Two of these, facing each other, hold two links of a robot arm together. They must come off in the field with a hand tool from the side.

Measure from the plane where the links' face teeth meet, on their common axis. Each link has a rim 96 mm in diameter whose back is a 30° cone, starting 2.2 mm from the plane and running down to a 90 mm neck. Shoulders stand at 5.5 mm on either side. A rubber band goes over the outside, so stay within 115 mm diameter.

At 150 N m the teeth push the rims apart with 5.7 kN, and bending can count like another 6.5 kN on its worst side. The rims must be drawn tight whatever their tolerances. Each arm has five such joints, so we need 40,000 halves a year.

A vee groove with the rims' own 30° turns a pull round the ring into a squeeze along the axis. I turn a full ring from 6061-T6, so both cones are cut in one holding, then saw it in two with a 3 mm slit.

It is 10 mm wide, which leaves 0.5 mm to each shoulder, and 113.4 mm across. The lips stay 0.3 mm clear of the neck on the radius, so the cones always touch first.

Each half has a clear hole at one end and an M4 thread at the other, so one part serves both sides. The screws lie along the tangent, 52.5 mm from the axis, where a key reaches them. At 3 N m each pulls about 3.75 kN, and the vee makes about 15 kN of that, against 12.2 kN needed. Friction round the ring eats into this margin, so it needs a load test. The thread is 10.55 mm deep, which includes 1 mm for the screw's travel as the slit closes.

The model, in CadQuery:

```python
"""Large half clamp."""

from math import radians, tan
import cadquery as cq

LEAD_IN = 0.4
PITCH = {2: 0.4, 2.5: 0.45, 3: 0.5, 4: 0.7, 5: 0.8, 6: 1}
CLEAR = {2: 2.4, 2.5: 2.9, 3: 3.4, 4: 4.5, 5: 5.5, 6: 6.6}
FLANK = 30  # of teeth and vee, from the plane of the rim
TAKE_UP = 0.3  # room between a clamp's lips and the neck; with teeth and vees held to 0.04 each way the worst set of pieces uses 0.24 of it
CLAMP_SLIT, CLAMP_GAP = 3, 0.5  # between the halves, and to each shoulder. The screws take 3 N m
CLAMP_DRAW = 1  # over the whole take-up each slit closes, and each screw goes in, by this much

half, neck, rim, land, clamp_r = 5.5, 45, 48, 2.2, 56.7
screw, screw_length, screw_r, seat, well_d = 4, 16, 52.5, 6, 8


def lean(height, angle):
    return height * tan(radians(angle))


side, lips, root = half - CLAMP_GAP, neck + TAKE_UP, rim + TAKE_UP + 0.1
vee = [(r, land + lean(rim - r, FLANK)) for r in (lips, root)]

clamp = (
    cq.Workplane("XZ")
    .polyline([
        (lips, -side),
        (clamp_r - LEAD_IN, -side),
        (clamp_r, -side + LEAD_IN),
        (clamp_r, side - LEAD_IN),
        (clamp_r - LEAD_IN, side),
        (lips, side),
        *vee,
        *[(r, -z) for r, z in vee[::-1]],
    ])
    .close()
    .revolve(360, (0, 0), (0, 1))
    .intersect(
        cq.Workplane("XY", origin=(0, CLAMP_SLIT / 2, 0))
        .box(3 * clamp_r, 2 * clamp_r, 4 * half, centered=(True, False, True))
    )
)

screw_hole = cq.Workplane("XZ", origin=(screw_r, 0, 0)).circle(CLEAR[screw] / 2).extrude(-seat)
well = cq.Workplane("XZ", origin=(screw_r, seat, 0)).circle(well_d / 2).extrude(-clamp_r)

# A blind thread, with the tap drill's run-out and point.
depth = screw_length - seat - CLAMP_SLIT / 2 + CLAMP_DRAW + 1.5 * PITCH[screw]
core, end = (screw - PITCH[screw]) / 2, depth + 1.6 * PITCH[screw]
tapped = (
    cq.Workplane("XY", origin=(-screw_r, CLAMP_SLIT / 2, 0))
    .polyline([
        (0, 0),
        (screw / 2, 0),
        (screw / 2, depth),
        (core, depth),
        (core, end),
        (0, end + lean(core, 20)),
    ])
    .close()
    .revolve(360, (0, 0), (0, 1))
)

result = clamp.cut(screw_hole).cut(well).cut(tapped)
```
